We need a cross rail for the lower front of a switchgear bay, 2,000 a year. It joins the two side walls, takes the lower screws of the customer's fascia, and gives the crimped ends of twelve waiting wires something to lie on.

Measure from the left post's inner face, the bay's lower edge and the fascia's plane. The posts, 2 mm strips inside the walls, stand 411 mm apart. At each end, two 3 mm rivets come through wall and post, 72.25 mm up, 8 and 17 mm back. The fascia's M6 screws sit 13 and 398 mm from the left, 76 mm up, and are driven from the front. A strip 105.5 × 12 × 1 mm lies on the rail's top, 84 mm up, starting 59.5 mm from the left and 3 mm back.

Behind the fascia's plane, a coil's wire passes at 43 mm and a cable at 59 mm. The rail carries part of the fascia's weight and no operating load. Indoors.

A channel open to the rear does all three jobs in one bent piece of 1.5 mm galvanised sheet. Its face is 23.5 mm high. The upper flange runs 40 mm back as a shelf for the wires, and still leaves 3 mm to the coil's wire and 19 mm to the cable behind. The lower flange is only 8 mm, enough to stiffen the edge.

At each end a tab folds back 23 mm and lies flat on the post, so both rivets go in from outside the wall. The tabs are 17.5 mm high and the flanges stop 4 mm short of the ends, which keeps the bends from running into each other at the corners.

M6 has a pitch of 1 mm, so 1.5 mm sheet would hold barely one and a half turns. The face therefore has 9 mm holes for rivet nuts, 385 mm apart. It also has two upright slots of 5 × 9 mm. The rivet nuts' holes end only 0.5 mm below the upper bend, which would pull them oval if they were cut to size in the flat sheet. They are therefore cut there at 4 mm, which leaves 3 mm to the bend, and drilled out to 9 mm after bending. The model shows the finished rail, so its two 9 mm holes go into the flat pattern at 4 mm.

The part in FreeCAD (millimetres):

```python
"""Bottom rail. x runs right from 251 mm right of the left post's inner face, y up from 165 mm above the bay's lower edge, z forward from the fascia's plane."""

import FreeCAD as App
import Part
from FreeCAD import Vector
import math

LEFT, RIGHT = -253, 162  # inner faces of the side walls
BAY_FRONT = 80
WALL, SHEET = 2, 1.5
POST_WIDTH = 23
BOTTOM_RAIL = (-104.5, -81, 40)
RAIL_LIP = 8  # lower flange
RAIL_NUTS_X = (-238, 147)
BOTTOM_NUTS = -89
RAIL_RIVET_HOLE = 3.2
RIVET_NUT_HOLE = 9  # drilled out after bending; 4 in the flat sheet
RAIL_SLOTS_X = (-184.5, -112)
RAIL_RIVETS = (72, 63)  # forward from a plane that lies BAY_FRONT behind the fascia's


def folded(start, across, t, low, high, low_leg, high_leg):
    """Section of a sheet with a leg down at each end, bent at an inside radius of one thickness."""
    def point(u, z):
        return start + across * u + Vector(0, 0, z)

    def line(p, q):
        return Part.LineSegment(point(*p), point(*q)).toShape()

    def bend(p, q, u, side, r):
        s = r * math.sqrt(0.5)
        return Part.Arc(point(*p), point(u + side * s, -2 * t + s), point(*q)).toShape()

    u0, u1 = low + 2 * t, high - 2 * t  # bend centres
    return Part.Face(Part.Wire([
        line((low, -low_leg), (low, -2 * t)),
        bend((low, -2 * t), (u0, 0), u0, -1, 2 * t),
        line((u0, 0), (u1, 0)),
        bend((u1, 0), (high, -2 * t), u1, 1, 2 * t),
        line((high, -2 * t), (high, -high_leg)),
        line((high, -high_leg), (high - t, -high_leg)),
        line((high - t, -high_leg), (high - t, -2 * t)),
        bend((high - t, -2 * t), (u1, -t), u1, 1, t),
        line((u1, -t), (u0, -t)),
        bend((u0, -t), (low + t, -2 * t), u0, -1, t),
        line((low + t, -2 * t), (low + t, -low_leg)),
        line((low + t, -low_leg), (low, -low_leg)),
    ]))


def rounded_corners(part, t, radius):
    """Rounds the outer corners of a sheet's cut edge."""
    # the corners at the ends of the legs, below the bends
    edges = [e for e in part.Edges if abs(e.Length - t) < 1e-6 and e.CenterOfMass.z < -2 * t]
    return part.makeFillet(radius, edges)


def slot(x, y, length, width, depth):
    """Slot along y, cut down from z = 0."""
    r = width / 2
    h = length / 2 - r
    wire = Part.Wire([
        Part.LineSegment(Vector(x + r, y - h, 0), Vector(x + r, y + h, 0)).toShape(),
        Part.Arc(Vector(x + r, y + h, 0), Vector(x, y + h + r, 0), Vector(x - r, y + h, 0)).toShape(),
        Part.LineSegment(Vector(x - r, y + h, 0), Vector(x - r, y - h, 0)).toShape(),
        Part.Arc(Vector(x - r, y - h, 0), Vector(x, y - h - r, 0), Vector(x + r, y - h, 0)).toShape(),
    ])
    return Part.Face(wire).extrude(Vector(0, 0, -depth))


def rail(low, high, depth, nuts, slots):
    """Channel open to the rear, with a tab folded back at each end; z = 0 is its face."""
    a, b = LEFT + WALL, RIGHT - WALL
    channel = folded(Vector(a + 4, 0, 0), Vector(0, 1, 0), SHEET, low, high, RAIL_LIP, depth)
    channel = channel.extrude(Vector(b - a - 8, 0, 0))
    tabs = folded(Vector(0, low + 2 * SHEET, 0), Vector(1, 0, 0), SHEET, a, b, POST_WIDTH, POST_WIDTH)
    tabs = tabs.extrude(Vector(0, high - low - 4 * SHEET, 0))
    bar = channel.fuse(tabs).removeSplitter()
    bar = rounded_corners(bar, SHEET, 1.5)

    holes = []
    for x in RAIL_NUTS_X:
        holes.append(Part.makeCylinder(RIVET_NUT_HOLE / 2, SHEET, Vector(x, nuts, -SHEET)))
    for h in RAIL_RIVETS:
        start = Vector(a, (low + high) / 2, h - BAY_FRONT)
        holes.append(Part.makeCylinder(RAIL_RIVET_HOLE / 2, b - a, start, Vector(1, 0, 0)))
    for x in slots:
        holes.append(slot(x, nuts - 1.5, 9, 5, SHEET))
    return bar.cut(holes)


result = rail(*BOTTOM_RAIL, BOTTOM_NUTS, RAIL_SLOTS_X)
Part.show(result)
```
